Two of these columns, 240 a year, stand in the dry base of a wafer robot's lift; each guides a moving stage, which tilts it with up to 50 N m through blocks 120 mm apart. From the middle of its front face at the foot, the base plate has M6 screws 12 and 38 mm back, 10 to each side, and 6 mm dowels at 7 and 43; the top plate, 798 mm up, has a dowel at 25 and M6 screws at 12 (10 left) and 38 (10 right). The front takes a 15 mm rail with twelve M4 screws at 60 mm pitch from 106 up; a cover lies 50 mm back, with M4 screws at 54, 284, 514 and 744; switches need M3 pairs, 19 apart, on the left, 17 back, around 124, 164 and 606; cable holders need M4 on the right, 31 back at 134 and 274, and 14 and 40 back at 336.

The column must hold a rail straight and square, so stiffness and accurate seats count for more than strength. I use 6061-T6 flat bar, 50 × 36 mm. At 50 N m the bending stress in the full section is 50,000 / (36 × 50² / 6) = 3.3 MPa, so low that groove and screw holes do not matter.

The rail sits in a groove 15.06 mm wide and 1.5 mm deep along the whole length. It locates the rail sideways, so the screws only clamp. Groove, screw holes and both ends are milled in one set-up, which makes the ends square to the rail; the column then stands upright without shims.

The dowel holes are 6.02 mm, a sliding fit, and 10 mm deep. Two at the foot fix the column's angle, and one at the head fixes its spacing. The end threads are 14 mm deep. Each column has the holes for both sides, so one part serves left and right.

CAD program (FreeCAD, mm):

```python
"""Upright. Its ends are milled square to the rail's groove; dowels clock it on the base and space it under the top plate."""

import FreeCAD as App
import Part
from FreeCAD import Vector

PITCH = {1.6: 0.35, 2: 0.4, 2.5: 0.45, 3: 0.5, 4: 0.7, 5: 0.8, 6: 1, 8: 1.25}
DOWEL_EASY = 0.02
STAGE_STROKE = 450  # two stages, 900 in all
OVERTRAVEL, LIMIT_TRIP = 16, 1
STAGE_TRAVEL = STAGE_STROKE + 2 * OVERTRAVEL
RAIL_W, RAIL_L, RAIL_HOLES, RAIL_PITCH = 15, 700, 12, 60
BASE_T = 16
FOOT_Z, FOOT_T = 84, 16  # of the middle stage
FRAME_Z = FOOT_Z + FOOT_T
BUMPER_L = 20
BLOCK_FOOT = FRAME_Z + BUMPER_L
BLOCK_SPAN = 181
SADDLE_Z = BLOCK_FOOT + BLOCK_SPAN
SADDLE_FLANGE = 11
STOP_Z = SADDLE_Z + SADDLE_FLANGE  # the saddle's ears and the frame's lugs meet the upper bumpers with this face
STAGE_TOP = STOP_Z + STAGE_TRAVEL + BUMPER_L
RAIL_Z, RAIL_GROOVE = FRAME_Z + 2, 1.5
UPRIGHT_D, UPRIGHT_W, UPRIGHT_L = 50, 36, STAGE_TOP - BASE_T
UPRIGHT_SCREWS, UPRIGHT_FOOT_DOWELS, UPRIGHT_HEAD_DOWEL = [(12, 10), (38, 10), (12, -10), (38, -10)], [(7, 0), (43, 0)], (25, 0)
DOWEL_D = 6
DOWEL_HOLE_L = 10
COVER_ZS = (70, 300, 530, 760)
FLAG_Z, FLAG_H = 140, 30
SWITCH_ZS = (FLAG_Z - FLAG_H / 2 + OVERTRAVEL - LIMIT_TRIP, 180, FLAG_Z + FLAG_H / 2 + OVERTRAVEL + STAGE_STROKE + LIMIT_TRIP)  # lower limit, home, upper limit
SWITCH_X = 17
SWITCH_PITCH = 19
CHAIN_RISE = 249  # the fixed end stands so far over the moving one: 20 links of 20
BRACKET_H = 30
BRACKET_DROP = 12
LOWER_CHAIN_Z = FRAME_Z - BRACKET_DROP  # height of the moving end
CHAIN_ANGLE_SCREW_XS = (14, 40)
CHAIN_ANGLE_Z = LOWER_CHAIN_Z + CHAIN_RISE
TIE_POST_X = 31
TIE_POST_ZS = (150, 290)
X, Y, Z = Vector(1, 0, 0), Vector(0, 1, 0), Vector(0, 0, 1)


def facing(way, points):
    """Places on a face that looks this way."""
    return [(Vector(*p), way) for p in points]


def on_top(points, z=0):
    return facing(Z, [(x, y, z) for x, y in points])


def under(points, z=0):
    return facing(-Z, [(x, y, z) for x, y in points])


def holes(body, places, diameter, depth):
    return body.cut([Part.makeCylinder(diameter / 2, depth, point, -way) for point, way in places])


def tapped(body, places, size, depth, run_out=3):
    """Threads stand at their major diameter; a blind one is drilled run_out pitches deeper."""
    body = holes(body, places, size, depth)
    return holes(body, places, round(size - PITCH[size] + 0.01, 1), depth + run_out * PITCH[size])


RAIL_ZS = [RAIL_Z + RAIL_L / 2 + (k - (RAIL_HOLES - 1) / 2) * RAIL_PITCH for k in range(RAIL_HOLES)]
SWITCH_SCREWS = [(SWITCH_X, z + side * SWITCH_PITCH / 2) for z in SWITCH_ZS for side in (1, -1)]

upright = Part.makeBox(UPRIGHT_D, UPRIGHT_W, UPRIGHT_L, Vector(0, -UPRIGHT_W / 2, 0))
groove_w = RAIL_W + 2 * 0.03
upright = upright.cut(Part.makeBox(RAIL_GROOVE, groove_w, UPRIGHT_L, Vector(0, -groove_w / 2, 0)))
upright = tapped(upright, facing(-X, [(RAIL_GROOVE, 0, z - BASE_T) for z in RAIL_ZS]), 4, 9)
upright = tapped(upright, facing(X, [(UPRIGHT_D, 0, z - BASE_T) for z in COVER_ZS]), 4, 9)
upright = tapped(upright, facing(Y, [(x, UPRIGHT_W / 2, z - BASE_T) for x, z in SWITCH_SCREWS]), 3, 7)
upright = tapped(upright, facing(-Y, [(TIE_POST_X, -UPRIGHT_W / 2, z - BASE_T) for z in TIE_POST_ZS]), 4, 7.5)
upright = tapped(upright, facing(-Y, [(x, -UPRIGHT_W / 2, CHAIN_ANGLE_Z + BRACKET_H / 2 - BASE_T) for x in CHAIN_ANGLE_SCREW_XS]), 4, 8.5)
upright = tapped(upright, under(UPRIGHT_SCREWS) + on_top(UPRIGHT_SCREWS[::3], UPRIGHT_L), 6, 14)
upright = holes(upright, under(UPRIGHT_FOOT_DOWELS) + on_top([UPRIGHT_HEAD_DOWEL], UPRIGHT_L), DOWEL_D + DOWEL_EASY, DOWEL_HOLE_L)

result = upright
Part.show(result)
```
